The tilt shaft of a rotary table leaves its motor housing through this ring, which holds the main bearing and takes the blow when the cradle overruns. Heights are from the housing's front face, on the tilt axis.

- Housing: bore Ø214, twelve M6 threads on Ø232, one of them at the top.
- Bearing, inside the housing: outer ring Ø205, its front at height 0, with twelve M6 screws from behind on Ø190. Its inner ring turns, out to Ø167.5, and needs grease.
- Shaft Ø110, with a 110 × 130 × 8 lip seal.
- Two buffers, 12 mm thick, lie 58 to 92 mm from the axis, one each side of top. Each back face runs parallel to a ray 35° from top, 24 mm nearer the top. Each has a soft Ø10.4 knob, centred 71 mm along and 4.5 mm behind that face.
- A buffer pushes with up to 35 kN at 75 mm radius.
- The cradle turns 25 mm in front; its stop dog and Ø109 boss reach to 14 mm.
- Coolant and chips; 200 a year.

Bearing, seal and housing must share one axis, so this is a turned C45 ring with its spigot and bearing seat ground in one holding.

- The spigot is a thin collar 8 long: its outside fits the Ø214 bore and its inside the Ø205 bearing.
- The flange is Ø246 × 12. M6 heads sink 6.5 into it, and the bearing's threads go 8 deep from behind. It clears the dog by 2.
- Inside Ø172 the face drops back 1, so the turning inner ring can't rub. An M6 grease port opens into that gap.
- The seal sits behind a Ø113 bore, 1.5 clear of the shaft, which keeps chips off its lip.
- The stop's lug is what the mill leaves of a 12 high collar. Its root is about 1,300 mm², so 35 kN shears it at 27 MPa. A separate lug would put that load on small screws.
- A keyhole in each flank takes a buffer's knob.

The part in CadQuery (millimetres):

```python
"""Front ring: Z runs from the housing's front face into the housing, so flange and lug lie below zero; X points to the top."""

import math
import cadquery as cq

PITCH = {3: 0.5, 4: 0.7, 5: 0.8, 6: 1, 8: 1.25, 10: 1.5, 12: 1.75}
TAP_DRILL = {3: 2.5, 4: 3.3, 5: 4.2, 6: 5, 8: 6.8, 10: 8.5, 12: 10.2}
CLEARANCE = {3: 3.4, 4: 4.5, 5: 5.5, 6: 6.6, 8: 9, 10: 11, 12: 13.5}
COUNTERBORE = {3: (6.5, 3.3), 4: (7.5, 4.3), 5: (9.5, 5.4), 6: (11, 6.5), 10: (18, 10.6)}
DRILL_POINT = 140
FIT = 0.02  # off the radius of a spigot; coated and sliding ones lose more
BREAK, LEAD = 0.5, 1  # edge break, lead-in chamfer


def polar(r, angle):
    return (r * math.cos(math.radians(angle)), r * math.sin(math.radians(angle)))


LIP_R = 107
FRONT_RING_R, FRONT_RING_T, FRONT_SPIGOT_L = 123, 12, 8
CROSS_ROLLER = (130, 205, 25.4)
TILT_SEAL = (110, 130, 8)
SHAFT_FLANGE_R = 80
GREASE_SPOT = (82, 120)
GREASE_M = 6
STOP_R = (58, 92)
LUG_H = 12
LUG_FLANK_ANGLE, LUG_FLANK, KNOB_D, KNOB_R, KNOB_SUNK, KNOB_BLEND = 35, 24, 10, 71, 4.5, 1.6
# circles of screws: size, pitch circle, count and first angle
FRONT_BOLTS = (6, 232, 12, 0)
CROSS_OUTER_BOLTS = (6, 190, 12, 15)
CROSS_OUTER_DEPTH = 8


def chamfered(section):
    """The corners of a half section: (radius, z), or (radius, z, chamfer)."""
    points = []
    for before, here, after in zip([section[-1], *section], section, [*section[1:], section[0]]):
        corner = cq.Vector(*here[:2])
        ends = [corner + (cq.Vector(*p[:2]) - corner).normalized() * here[2] for p in (before, after)] if len(here) > 2 else [corner]
        points += [(p.x, p.y) for p in ends]
    return points


def revolved(section):
    return cq.Workplane("XZ").polyline(chamfered(section)).close().revolve(360, (0, 0, 0), (0, 1, 0))


def tapped_hole(m, depth):
    """A blind tapped hole with its mouth at the origin, running down."""
    r, core = m / 2, TAP_DRILL[m] / 2
    drilled = depth + 2 * PITCH[m]
    point = core / math.tan(math.radians(DRILL_POINT / 2))
    return revolved([(0, 0), (r, 0), (r, -depth), (core, -depth), (core, -drilled), (0, -drilled - point)]).val()


SEAL_BACK, FRONT_BORE_R, LUG_Z = -1, TILT_SEAL[0] / 2 + 1.5, -FRONT_RING_T - LUG_H
FRONT_RING = [
    (FRONT_BORE_R, LUG_Z, BREAK), (STOP_R[1], LUG_Z, BREAK), (STOP_R[1], -FRONT_RING_T), (FRONT_RING_R, -FRONT_RING_T, LEAD), (FRONT_RING_R, 0, BREAK),
    (LIP_R - FIT, 0), (LIP_R - FIT, FRONT_SPIGOT_L, LEAD), (CROSS_ROLLER[1] / 2, FRONT_SPIGOT_L, LEAD), (CROSS_ROLLER[1] / 2, 0),
    (SHAFT_FLANGE_R + 6, 0), (SHAFT_FLANGE_R + 6, SEAL_BACK), (TILT_SEAL[1] / 2, SEAL_BACK, BREAK),
    (TILT_SEAL[1] / 2, SEAL_BACK - TILT_SEAL[2]), (FRONT_BORE_R, SEAL_BACK - TILT_SEAL[2]),
]


def on_flank(along, behind=0.0, side=1):
    """A point along one flank of the stop's lug, or behind it."""
    c, s = polar(1, LUG_FLANK_ANGLE)
    across = LUG_FLANK + behind
    return (along * c + across * s, side * (along * s - across * c))


def at_knob_mouth(edge):
    center = edge.Center()
    return any(math.dist(on_flank(KNOB_R, side=side), (center.x, center.y)) < KNOB_D / 2 for side in (1, -1))


def make_lug():
    """The lug's flanks, drawn on past the collar that it is cut from. Each flank has a keyhole for a buffer's knob."""
    ends = (FRONT_BORE_R - 10, STOP_R[1] + 3)
    return (
        cq.Workplane("XY", origin=(0, 0, LUG_Z))
        .polyline([on_flank(along, side=-1) for along in ends] + [on_flank(along) for along in ends[::-1]])
        .close()
        .extrude(LUG_H)
        .pushPoints([on_flank(KNOB_R, KNOB_SUNK, side) for side in (1, -1)])
        .circle(KNOB_D / 2)
        .cutBlind(LUG_H)
        .edges("|Z")
        .filter(at_knob_mouth)
        .fillet(KNOB_BLEND)
    )


around_lug = cq.Workplane("XY", origin=(0, 0, LUG_Z)).circle(FRONT_RING_R).extrude(LUG_H).cut(make_lug())
ring = revolved(FRONT_RING).cut(around_lug)

# front ring screws, counterbored from the front
m, pcd, count, start = FRONT_BOLTS
flange_front = cq.Workplane("XY", origin=(0, 0, -FRONT_RING_T))
screw_holes = flange_front.polarArray(pcd / 2, start, 360, count).circle(CLEARANCE[m] / 2).extrude(FRONT_RING_T)
screw_heads = flange_front.polarArray(pcd / 2, start, 360, count).circle(COUNTERBORE[m][0] / 2).extrude(COUNTERBORE[m][1])
ring = ring.cut(screw_holes).cut(screw_heads)

# bearing screws
m, pcd, count, start = CROSS_OUTER_BOLTS
bearing_hole = tapped_hole(m, CROSS_OUTER_DEPTH)
bearing_holes = cq.Workplane("XY").polarArray(pcd / 2, start, 360, count).eachpoint(lambda loc: bearing_hole.moved(loc))
ring = ring.cut(bearing_holes)

# grease port: it opens on the gap between the bearing's rings
grease_port = (
    cq.Workplane("XY", origin=(0, 0, -FRONT_RING_T))
    .moveTo(*polar(*GREASE_SPOT))
    .circle(GREASE_M / 2)
    .extrude(FRONT_RING_T + SEAL_BACK)
)
ring = ring.cut(grease_port)

result = ring
```
